- A drone's battery, 30 x 58 mm and 69 g, is strapped down on a metal plate. Two of these lie between them and keep it from sliding in a crash.
- Air should pass under the pack.
- Free places on the plate: one is 7.6 mm long fore and aft, between two service windows. The other is 7.8 mm long, between a window and countersunk screws. Neither window nor screw may be covered.
- Across the craft, strap openings leave 29.8 mm.
- The pack is swapped many times a day, and its film must not be cut.
- 4,000 a year.

Grip against a smooth battery film calls for rubber, and EPDM sheet stands up to weather and daily rubbing. A flat strip is die-cut at once, and adhesive holds it to the plate.

The length fore and aft is 7 mm, because the shorter free place has 7.6 mm; that leaves 0.3 mm at each edge for sticking it on by hand. Across the craft it is 26 mm, 1.9 mm short of the strap openings on each side, so the straps don't peel its ends. Corners of 2 mm radius resist peeling too.

It is 2 mm thick. The two strips then hold the pack clear of the plate and leave an air gap between them. The same piece serves both places.

CAD program (CadQuery, mm):

```python
"""Battery pad."""

import cadquery as cq

PAD_W = 26
PAD_L = 7
PAD_T = 2
PAD_CORNER = 2

result = (
    cq.Workplane("XY")
    .rect(PAD_W, PAD_L)
    .extrude(PAD_T)
    .edges("|Z")
    .fillet(PAD_CORNER)
)
```
